This part hangs a mower's blade motor and grass guard on lifting links. Origin: spindle axis on the guard's top; y forward, z up.

- Motor: 48 mm across, face at z = 3, 8 mm shaft downward; pilot 22 x 2; four M4 on a 36 mm circle.
- Shaft seal: 16 x 7. The blade hub starts at z = -9.
- Guard: 3 mm thick, 50 mm centre hole, screw holes at (±45, ±30).
- Link eyes: 8 wide, x = ±62, y = 34, z = 26 and 54, on 5 mm pins.
- Lift rod: 6 mm, upright at x = 29.5, y = 0; end at z = 15, 2.5 mm cross hole at z = 20. It is held up over the spindle.
- Bellows: foot bore 72.6, z = 4 to 15; 35 mm inside radius above.
- Loads: 220 N at the rod's hook; 130 N rearward at z = -38.
- Room: |x| up to 80, z up to 66.
- Wet outside the bellows; 20,000 a year.

Motor, links, rod and bellows must keep their places to each other, so one moulding holds them all. PP-GF30 is stiff and indifferent to wet grass.

A 3 mm plate carries a 73 mm cup, 15 high, whose 0.8 mm bead holds the bellows' foot. Below, a ring centres the guard in its 50 mm hole.

The lift rod has only the gap between motor and bellows. Its tower is therefore 9.8 mm wide, from x = 24.6 to 34.4, and 26 high, with gussets to both sides. 220 N at 29.5 mm is 6.5 N m, about 35 MPa at the tower's root; the peak in the root radius is still to be tested.

Each fork has two 4.3 mm cheeks, joined by a web. The rearward push tips the carrier, so the lower pins take 130 × (54 + 38) / 28 = 427 N, or 214 N a side. That is 5 MPa in the eyes.

Seats for brass sleeves let the motor screws clamp without creep.

CAD program (CadQuery, mm):

```python
"""Motor carrier. Cup for the blade motor, with a socket for the lift rod and a fork at each side for the deck links; its origin is the spindle on top of the pan."""

import cadquery as cq
from math import asin, cos, degrees, radians, sin, tan

SIDES = (-1, 1)
WALL, THIN = 3, 2.5  # thickness of the plate, and of the cup's wall and the tower's gussets
PILOT = 3.2
BOSS_D = 8.4
PILOT_DEEP = 12.5
PIN_DRAFT = 0.7
BLEND = WALL / 2
THIN_BLEND = THIN / 2
LIMITER_D = 6
LIMITER_L = 4
CROSS_PIN = 2.5
SPINDLE_Y = 131
CUT_HIGH = 60
CUT_LOW = 20
LIFT = CUT_HIGH - CUT_LOW
PAN_Z = 95
DECK_Z = PAN_Z + WALL
PAN_SCREWS, PAN_BORE = (45, 30), 50
LINK_X = 62
PIVOT_Y = 263
PIVOT_Z = 104
EYE_W = 8
PIN_D = 5
LINK_L, LINK_GAP = 100, 28
LINK_TILT = degrees(asin(LIFT / 2 / LINK_L))
FORK_Y, FORK_Z = PIVOT_Y - LINK_L * cos(radians(LINK_TILT)), PIVOT_Z + LIFT / 2
MOTOR_PCD = 36
MOTOR_PILOT = 22
CUP_D = 73
CUP_H = 15
CUP_BEAD = (0.8, 13)
LIFT_ROD_D = 6
LIFT_ROD_X = 29.5
TOWER, TOWER_TOP, TOWER_GUSSET, TOWER_PIN_Z = (9.8, 12.4), CUP_H + 26, 19, CUP_H + 5  # the lift rod's socket on the motor carrier


def slope(angle):
    return tan(radians(angle))


def polar(r, angle):
    return r * cos(radians(angle)), r * sin(radians(angle))


def box_of(low, high):
    return cq.selectors.BoxSelector(low, high)


def turned(profile):
    """A profile of (radius, z) revolved about z."""
    return cq.Workplane("XZ").polyline(profile).close().revolve(360, (0, 0, 0), (0, 1, 0))


def peg(at, z0, z1, d, draft=1):
    """A drafted pin of diameter d at z0, narrowing toward z1."""
    end = d / 2 - abs(z1 - z0) * slope(draft)
    return turned([(0, z0), (d / 2, z0), (end, z1), (0, z1)]).translate((at[0], at[1], 0))


def rib(profile, t, root, draft):
    """An upright plate with a profile of (y, z), centred on x = 0; it is t thick at z = root, and thins upward."""
    low, high = min(p[1] for p in profile) - 0.5, max(p[1] for p in profile) + 0.5
    foot, tip = [t / 2 - (z - root) * slope(draft) for z in (low, high)]
    wedge = (
        cq.Workplane("XZ")
        .polyline([(-foot, low), (foot, low), (tip, high), (-tip, high)])
        .close()
        .extrude(CUP_D, both=True)
    )
    return cq.Workplane("YZ").polyline(profile).close().extrude(t, both=True).intersect(wedge)


def pan_screw_spots():
    return [(a * PAN_SCREWS[0], b * PAN_SCREWS[1]) for a in SIDES for b in SIDES]


def motor_screw_spots():
    return [polar(MOTOR_PCD / 2, a) for a in (45, 135, 225, 315)]


def cup_step(inset):
    """Beside the motor, the cup's floor steps up to its rim; with inset, the room under it."""
    x, h = LIFT_ROD_X - TOWER[0] / 2 + inset, CUP_H - inset
    side = (
        cq.Workplane("XZ")
        .polyline([(x - h * slope(0.5), 0), (CUP_D, 0), (CUP_D, h), (x, h)])
        .close()
        .extrude(CUP_D, both=True)
    )
    # the cone's seam is turned away from the step
    cone = peg((0, 0), 0, CUP_H, CUP_D - 2 * max(inset, 1), 0.5).rotate((0, 0, 0), (0, 0, 1), 180)
    return side.intersect(cone)


def tower_outline(z):
    inset = (z - CUP_H) * slope(0.5)
    x0, x1 = LIFT_ROD_X - TOWER[0] / 2 + inset, LIFT_ROD_X + TOWER[0] / 2 - inset
    half, r = TOWER[1] / 2 - inset, 4 - inset
    return (
        cq.Workplane("XY", origin=(0, 0, z))
        .moveTo(x0, -half)
        .lineTo(x1 - r, -half)
        .tangentArcPoint((x1, r - half), relative=False)
        .lineTo(x1, half - r)
        .tangentArcPoint((x1 - r, half), relative=False)
        .lineTo(x0, half)
        .close()
        .val()
    )


def rod_tower():
    """Stands on the step, between motor and bellows, with a gusset to each side."""
    tip = TOWER[1] / 2 - 1
    gussets = rib(
        [(-TOWER_GUSSET, CUP_H), (TOWER_GUSSET, CUP_H), (tip, TOWER_TOP), (-tip, TOWER_TOP)], THIN, CUP_H, 0.5
    ).translate((LIFT_ROD_X - TOWER[0] / 2 + THIN / 2, 0, 0))
    tower = cq.Solid.makeLoft([tower_outline(CUP_H), tower_outline(TOWER_TOP)], True)
    return cq.Workplane(obj=tower).union(gussets)


y, top = FORK_Y - SPINDLE_Y, FORK_Z - DECK_Z + LINK_GAP + 7
r, (bead, crest) = CUP_D / 2, CUP_BEAD

# forks: two cheeks with a web between them
cheek = rib([(y - 30, 1), (y + 9, 1), (y + 7, top), (y - 11, top)], 4.3, WALL, 0.55)
cheek = cheek.edges("|X").edges(">Z").edges(">Y").fillet(6)
cheek = cheek.edges("|X").edges(">Z").edges("<Y").fillet(2)
web = (
    rib([(-5.5, 1), (5.5, 1), (5.5, top - 6), (-5.5, top - 6)], 3.2, WALL, 0.55)
    .rotate((0, 0, 0), (0, 0, 1), -90)
    .translate((LINK_X, y - 9.5, 0))
)
fork = (
    cheek.translate((LINK_X - EYE_W / 2 - 2.15, 0, 0))
    .union(cheek.translate((LINK_X + EYE_W / 2 + 2.15, 0, 0)))
    .union(web)
    .edges(box_of((LINK_X - 5, y - 12, 20), (LINK_X + 5, y - 7, 40)))
    .fillet(BLEND)
)

# plate
carrier = (
    cq.Workplane("XY", origin=(0, -40, 0))
    .box(146, 85, WALL, centered=(True, False, False))
    .edges("|Z")
    .fillet(3)
    .union(fork)
    .union(fork.mirror("YZ"))
    .edges(
        box_of((50, 0, WALL - 0.1), (71, 43.5, WALL + 0.1))
        + box_of((-71, 0, WALL - 0.1), (-50, 43.5, WALL + 0.1))
    )
    .fillet(THIN_BLEND)
)

# cup, with its step, and the bosses for the pan's screws
carrier = (
    carrier.union(
        turned([(r - THIN - 0.3, 1), (r, 1), (r, crest - bead), (r + bead, crest), (r - 0.4, CUP_H), (r - THIN, CUP_H)])  # a bead keeps the bellows on
    )
    .union(peg((0, 0), 1, -8, 21.5))
    .union(cup_step(0))
)
for at in pan_screw_spots():
    carrier = carrier.union(peg(at, 1, PILOT_DEEP + 2, BOSS_D))
carrier = carrier.edges(
    box_of((-46, -31, -0.1), (46, 31, WALL + 0.1))  # feet of the cup, step and bosses
    + box_of((20, -28, 5), (30, 28, 12))  # corners between step and cup
).fillet(1)

# lift rod's tower
carrier = (
    carrier.union(rod_tower())
    .edges(
        box_of((25, -20, CUP_H - 0.1), (35, 20, CUP_H + 0.1))  # its foot
        + box_of((26.5, -7, 20), (28, 7, 35))  # corners between tower and gussets
    )
    .fillet(1)
)

# room under the step, rounded at its upright corners and its ceiling
carrier = (
    carrier.cut(cup_step(THIN))
    .edges(box_of((26.5, -21.5, 5), (34.5, 21.5, CUP_H - THIN + 0.1)))
    .sort(lambda edge: (round(edge.Center().x, 2), edge.Center().y))
    .fillet(1)
)

# rim in the pan's bore, and pads for the motor's screws
carrier = carrier.union(
    turned([(PAN_BORE / 2 - 2, 1), (PAN_BORE / 2 - 0.1, 1), (PAN_BORE / 2 - 0.1, -2.2), (PAN_BORE / 2 - 0.5, -2.8), (PAN_BORE / 2 - 2, -2.8)])
)
for at in motor_screw_spots():
    carrier = carrier.union(peg(at, 1, WALL - LIMITER_L, LIMITER_D + 3))

# motor's pilot and shaft
carrier = carrier.cut(
    turned([(0, -8), (8.3, -8), (7.95, -7.4), (7.95, -1), (6, -1), (6, 0.8), (MOTOR_PILOT / 2 + 0.05, 0.8), (MOTOR_PILOT / 2 + 0.05, 2.6), (MOTOR_PILOT / 2 + 0.4, WALL), (0, WALL)])
)

# link pins and screws
carrier = carrier.cut(
    cq.Workplane("YZ")
    .pushPoints([(y, FORK_Z - DECK_Z + up) for up in (0, LINK_GAP)])
    .circle((PIN_D - 0.05) / 2)
    .extrude(LINK_X + 9.5, both=True)
)
for at in pan_screw_spots():
    carrier = carrier.cut(peg(at, 0, PILOT_DEEP - 0.5, PILOT, PIN_DRAFT))
for at in motor_screw_spots():
    carrier = carrier.cut(peg(at, WALL - LIMITER_L, WALL, LIMITER_D - 0.05, 0))

# lift rod's socket
carrier = carrier.cut(peg((LIFT_ROD_X, 0), CUP_H, TOWER_TOP, LIFT_ROD_D - 0.05, 0))
carrier = carrier.cut(peg((LIFT_ROD_X, 0), TOWER_TOP, TOWER_TOP - 0.8, LIFT_ROD_D + 0.5, 20))

# its cross pin is near the rod's end, where bending strains it least
carrier = carrier.cut(
    cq.Workplane("XZ")
    .center(LIFT_ROD_X, TOWER_PIN_Z)
    .circle(CROSS_PIN / 2)
    .extrude((TOWER[1] + 1) / 2, both=True)
)

result = carrier
```
